A server power supply slides into a metal bay, and its case must touch the bay's roof to earth it. Design the contact that does this.

Heights are in mm from the case's underside, x from its front. The lid is 0.8 thick, with its underside at 38.2. It has two windows, each 7 wide and running from x 153 to 166.8, centred 12.6 and 23.6 left of the case's middle. The bay's roof is at 40.7 and wipes over the contact from front to rear on insertion, and back on withdrawal. Behind the windows the lid's underside is free as far as x 188. Nothing may snag on the roof's edge or hang loose. The module sits in warm, dry air for years and is drawn only a few times. 200,000 modules a year, one contact set in each.

The contact has to stay springy and bare, so it is stainless spring steel 301, 0.4 thick, cut and bent in a progressive die and then tumbled.

Two bows, 5.6 wide, pass through the 7 wide windows with 0.7 to spare on each side. Their crests reach 41.05, so a roof at 40.7 presses them down 0.35. Both flanks rise at 35° to a crest of 4 mm inside radius, which lets the roof's edge ride over in either direction. The feet are bent to 1.6, four thicknesses, as hard strip needs.

The front tips run on to x 151, 2 mm under the lid. Nothing holds them up from below, so the roof doesn't flatten the bow but bends the whole strip down from the root, which begins 16.7 behind the crest. That takes about 1.3 N a bow, and the tips dip 0.6 away from the lid. They stay under it, so they can't spring out and catch. At the back both bows join one flat root, from x 176 to 186, which gives a single area to weld to the lid and keeps the pair aligned. Corners are rounded to 0.5.

CAD program (CadQuery, mm):

```python
"""Earthing spring."""

import math
import cadquery as cq

HEIGHT = 39
T = 0.8  # galvanised sheet
BOWS_Y = [-12.6, -23.6]
BOW_T, BOW_X, BOW_W, BOW_HALF, BOW_ANGLE, BOW_R = 0.4, 159.3, 5.6, 5.4, 35, 4
BOW_TIP, BOW_ROOT, BOW_CORNER = 151, (176, 186), 0.5  # the tips are tucked under the cover, the root is spot-welded to it
BOW_Z, BOW_RISE = HEIGHT - T - BOW_T / 2, BOW_HALF * math.tan(math.radians(BOW_ANGLE))
BOW_RADII = [4 * BOW_T, BOW_R, 4 * BOW_T]

# Sharp corners of the strip's two faces
half_t = BOW_T / 2
foot = half_t * math.tan(math.radians(BOW_ANGLE / 2))
peak = half_t / math.cos(math.radians(BOW_ANGLE))
top = [
    (BOW_X - BOW_HALF - foot, BOW_Z + half_t),
    (BOW_X, BOW_Z + BOW_RISE + peak),
    (BOW_X + BOW_HALF + foot, BOW_Z + half_t),
]
bottom = [
    (BOW_X - BOW_HALF + foot, BOW_Z - half_t),
    (BOW_X, BOW_Z + BOW_RISE - peak),
    (BOW_X + BOW_HALF - foot, BOW_Z - half_t),
]
top_radii = [BOW_RADII[0], BOW_RADII[1] + BOW_T, BOW_RADII[2]]
bottom_radii = [BOW_RADII[0] + BOW_T, BOW_RADII[1], BOW_RADII[2] + BOW_T]

bow = (
    cq.Workplane("XZ")
    .polyline(
        [(BOW_TIP, BOW_Z + half_t)]
        + top
        + [(BOW_ROOT[1], BOW_Z + half_t), (BOW_ROOT[1], BOW_Z - half_t)]
        + bottom[::-1]
        + [(BOW_TIP, BOW_Z - half_t)]
    )
    .close()
    .extrude(BOW_W / 2, both=True)
)
for (x, z), radius in zip(top + bottom, top_radii + bottom_radii):
    bow = bow.edges(cq.selectors.NearestToPointSelector((x, 0, z))).fillet(radius)

spring = (
    cq.Workplane("XY")
    .box(BOW_ROOT[1] - BOW_ROOT[0], BOWS_Y[0] - BOWS_Y[1], BOW_T)
    .translate((sum(BOW_ROOT) / 2, sum(BOWS_Y) / 2, BOW_Z))
)
for y in BOWS_Y:
    spring = spring.union(bow.translate((0, y, 0)))

result = spring.edges("|Z").fillet(BOW_CORNER)
```
